- Housing of the spring balancer behind a robot's shoulder. It swings on two pins while a rod pulls a disc forward and squeezes coil springs against a front plate.
- Datum: pivot axis, crossing the barrel's centre line. Forward is positive.
- Pivot lugs: inner faces 318 mm apart. The pins' shoulders stand 1.3 mm proud of them, 315.4 mm apart, and each bears on a 1.5 mm thrust washer. Bronze bushes are 48 mm outside, 40 mm inside and 25 mm long.
- Springs are 250 mm across and centred at both ends. The disc is 252 mm across, and its back comes to −176 mm.
- Front plate: seat at +243 mm, spigot 266 mm across and 5 mm long, eight M8 screws on a 283 mm circle.
- Rear cover: sheet disc 146 mm across on the rear face, two M6 screws 112 mm apart.
- Spring force: up to 26.5 kN.
- During fitting, the disc must be held forward from behind against the preload.
- 200 a year.

Spring force enters at the front plate and leaves at the pivots, so the barrel is a tube in tension with two bosses. Ductile iron, sand-cast lying round one core, gives tube, domed rear and bosses in one piece.

The bore is 262 mm and stays as cast. The springs are centred at their ends and keep 6 mm clear, so nothing slides on it. The wall is 19 mm. A 308 mm collar at the front makes room for the M8 threads and still passes between the lugs.

Only the front end, the trunnion seats, the feet's undersides and the threads are machined. Each pivot takes 26.5 / 2 = 13.3 kN, or 13,300 / (40 × 25) = 13 MPa on its bush before the grease groove is taken off.

Two M16 threads through the rear wall take jack screws that push the disc forward during fitting. An 80 mm opening lies between them. Two cast feet, each 224 mm long, run across the underside and let the barrel stand on a bench. Centred 128 mm below the centre line, their ends would reach only 145 mm, but the tube reaches 150 mm and the collar 154 mm, so the barrel would lie on its round and rock about 3° each way. The feet's centres are therefore 146 mm below the centre line, and their undersides are milled flat at 160 mm, 6 mm below the collar.

An M12 thread takes a lifting eye. The shank of an M12 eye bolt to DIN 580 is 20.5 mm long, so in a thread 17 mm deep the bolt's collar would stand 3.5 mm off the boss and a slanting pull would bend the shank. The thread is therefore 22 mm deep, in a core hole of 26 mm. The iron there is 31 mm thick.

CAD program (build123d, mm):

```python
"""Barrel."""

import math
from functools import cache
from typing import NamedTuple
from build123d import *

STOCK = 3  # on the machined faces of castings
LEAD_IN = 0.5
PITCH = {3: 0.5, 4: 0.7, 5: 0.8, 6: 1, 8: 1.25, 10: 1.5, 12: 1.75, 16: 2, 20: 2.5, 30: 2, 45: 1.5}


def polar(radius, angle, centre=(0, 0)):
    return centre[0] + radius * math.cos(math.radians(angle)), centre[1] + radius * math.sin(math.radians(angle))


def circle_of(d, count, start=0, centre=(0, 0)):
    return [polar(d / 2, start + 360 * k / count, centre) for k in range(count)]


def grid(us, vs):
    return [(u, v) for u in us for v in vs]


BARREL_D, BARREL_BORE, BARREL_BACK, BARREL_FRONT, TRUNNION = 300, 262, -222, 243, 156
BARREL_FEET = (-70, 110)
PLATE_SCREWS = circle_of(283, 8, 22.5)
REAR_COVER_SCREWS = grid((0,), (-56, 56))
JACK_HOLES = grid((-58, 58), (0,))  # two M16 screws push the disc forward here while the pin at the rod's front end is fitted or drawn


def point(axis, level, at=(0, 0)):
    """The point at level along an axis; at holds the other two coordinates, in the order x, y, z."""
    k = "XYZ".index(axis[-1])
    return Vector(*at[:k], level, *at[k:])


def way(name):
    return point(name, -1 if name[0] == "-" else 1)


def rounded(points):
    """The corners of a polygon: (u, v) stays sharp, (u, v, radius) becomes the start, middle and end of an arc."""
    corners = []
    for before, here, after in zip(points[-1:] + points[:-1], points, points[1:] + points[:1]):
        if len(here) < 3 or not here[2]:
            corners.append([tuple(here[:2])])
            continue
        p = Vector(*here[:2])
        a, b = (Vector(*before[:2]) - p).normalized(), (Vector(*after[:2]) - p).normalized()
        half = math.radians(a.get_angle(b)) / 2
        leg, sag = here[2] / math.tan(half), here[2] / math.sin(half) - here[2]
        corners.append([(q.X, q.Y) for q in (p + a * leg, p + (a + b).normalized() * sag, p + b * leg)])
    return corners


def oblong(us, vs, radius=0):
    return rounded([(us[0], vs[0], radius), (us[1], vs[0], radius), (us[1], vs[1], radius), (us[0], vs[1], radius)])


def sketch(corners, place=lambda at: Vector(*at)):
    edges = []
    for corner, following in zip(corners, corners[1:] + corners[:1]):
        if len(corner) == 3:
            edges.append(Edge.make_three_point_arc(*map(place, corner)))
        if math.dist(corner[-1], following[0]) > 1e-6:
            edges.append(Edge.make_line(place(corner[-1]), place(following[0])))
    return Face(Wire(edges))


def prism(axis, corners, start, end, edge=0, mode=Mode.ADD):
    """An outline extruded along an axis; edge rounds both rims."""
    with BuildPart(mode=Mode.PRIVATE) as feature:
        extrude(sketch(corners, lambda at: point(axis, start, at)), end - start, way(axis))
        if edge:
            rims = feature.edges().group_by(Axis((0, 0, 0), way(axis)))
            fillet(rims[0] + rims[-1], edge)
    add(feature.part, mode=mode)


def spin(axis, profile, at=(0, 0), mode=Mode.ADD):
    """A profile of (radius, level) or (radius, level, fillet) revolved about an axis."""
    with BuildPart(mode=Mode.PRIVATE) as feature:
        revolve(sketch(rounded(profile), lambda p: point(axis, p[1], (at[0] + p[0], at[1]))), Axis(point(axis, 0, at), way(axis)))
    add(feature.part, mode=mode)


class Bore(NamedTuple):
    """A milled round face or recess; inside "hollow" there is air. A fit is finished to H7 and has a lead-in."""
    way: str
    top: float
    floor: float
    d: float
    spots: tuple = ((0, 0),)
    hollow: float = 0
    fit: bool = False


class Flat(NamedTuple):
    """A milled oblong face or pocket."""
    way: str
    top: float
    floor: float
    us: tuple
    vs: tuple
    radius: float = 10


class Drill(NamedTuple):
    """A drilled hole; kind "flat" is a counterbore or spot face, "ream" a pin hole."""
    way: str
    top: float
    floor: float
    d: float
    spots: tuple = ((0, 0),)
    kind: str = "point"


class Tap(NamedTuple):
    """A tapped hole; its core hole ends at "drilled", or three pitches under the thread."""
    way: str
    top: float
    floor: float
    d: int
    spots: tuple = ((0, 0),)
    drilled: float = None

    @property
    def core(self):
        return Drill(self.way, self.top, self.floor + math.copysign(3 * PITCH[self.d], self.floor - self.top) if self.drilled is None else self.drilled, self.d - PITCH[self.d], self.spots)


def machine(cuts):
    small = []
    for cut in cuts:
        axis = cut.way[1]
        if isinstance(cut, Flat):
            prism(axis, oblong(cut.us, cut.vs, cut.radius), cut.top, cut.floor, mode=Mode.SUBTRACT)
            continue
        r, down = cut.d / 2, math.copysign(1, cut.floor - cut.top)
        wall = [(r, cut.top), (r, cut.floor)]
        if isinstance(cut, Tap) and cut.core.floor != cut.floor:
            wall += [(cut.core.d / 2, cut.floor), (cut.core.d / 2, cut.core.floor)]
        if isinstance(cut, Bore) and cut.fit:
            wall[:1] = [(r + LEAD_IN, cut.top), (r, cut.top + down * LEAD_IN)]
        with BuildPart(mode=Mode.PRIVATE) as tool:
            spin(axis, [(0, cut.top), *wall, (0, wall[-1][1])])
        tools = [Pos(point(axis, 0, at)) * tool.part for at in cut.spots]
        if isinstance(cut, Bore):
            add(tools, mode=Mode.SUBTRACT)
        else:
            small += tools
    if small:
        add(small, mode=Mode.SUBTRACT)


COLLAR_D, COLLAR_Z, LIFTING_TAP = 308, 188, Tap("-X", -162, -140, 12, [(0, 214)], -136)  # deeper than the eye bolt's shank of 20.5 mm


@cache
def barrel_skin():
    with BuildPart() as skin:
        spin("Z", [(0, BARREL_BACK), (76, BARREL_BACK), (78, BARREL_BACK + 2), (91, BARREL_BACK + 2.5, 2), (94, BARREL_BACK + 7, 2), (118, BARREL_BACK + 9, 24), (BARREL_D / 2, BARREL_BACK + 46, 44),
                   (BARREL_D / 2, COLLAR_Z - 5, 3), (COLLAR_D / 2, COLLAR_Z, 3), (COLLAR_D / 2, BARREL_FRONT + STOCK), (0, BARREL_FRONT + STOCK)])
        spin("X", [(0, -140), (26, -140), (21, LIFTING_TAP.top, 3), (0, LIFTING_TAP.top)], *LIFTING_TAP.spots)
        for side in (1, -1):
            spin("Y", [(0, side * 135), (48, side * 135), (44, side * (TRUNNION + STOCK), 2), (0, side * (TRUNNION + STOCK))])
            for z in BARREL_FEET:  # feet for the bench, each running across under the tube
                spin("Y", [(0, 0), (20, 0), (17, side * 112, 5), (0, side * 112)], (146, z))
    return skin.part


@cache
def barrel_room():
    with BuildPart() as room:
        spin("Z", [(0, BARREL_BACK - 10), (40, BARREL_BACK - 10), (40, BARREL_BACK + 20), (108, BARREL_BACK + 22, 12), (BARREL_BORE / 2, BARREL_BACK + 46, 20), (BARREL_BORE / 2, BARREL_FRONT + 10), (0, BARREL_FRONT + 10)])
    return room.part


BARREL_CUTS = [
    Bore("+Z", BARREL_FRONT + STOCK, BARREL_FRONT, COLLAR_D + 6, hollow=250),
    Bore("+Z", BARREL_FRONT, BARREL_FRONT - 6, 266, hollow=250, fit=True),
    Tap("+Z", BARREL_FRONT, BARREL_FRONT - 24, 8, PLATE_SCREWS),
    Tap("-Z", BARREL_BACK, BARREL_BACK + 12, 6, REAR_COVER_SCREWS),
    Tap("-Z", BARREL_BACK, BARREL_BACK + 22, 16, JACK_HOLES),
    *[Flat("+X", 168, 160, (-120, 120), (z - 25, z + 25)) for z in BARREL_FEET],  # the feet's undersides, 6 mm below the collar
    *[cut for name, side in (("+Y", 1), ("-Y", -1)) for cut in (Bore(name, side * (TRUNNION + STOCK), side * TRUNNION, 96), Bore(name, side * TRUNNION, side * 126, 48, fit=True))],
]

with BuildPart() as barrel:
    add(barrel_skin())
    add(barrel_room(), mode=Mode.SUBTRACT)
    machine([*BARREL_CUTS, LIFTING_TAP])

result = barrel.part
```
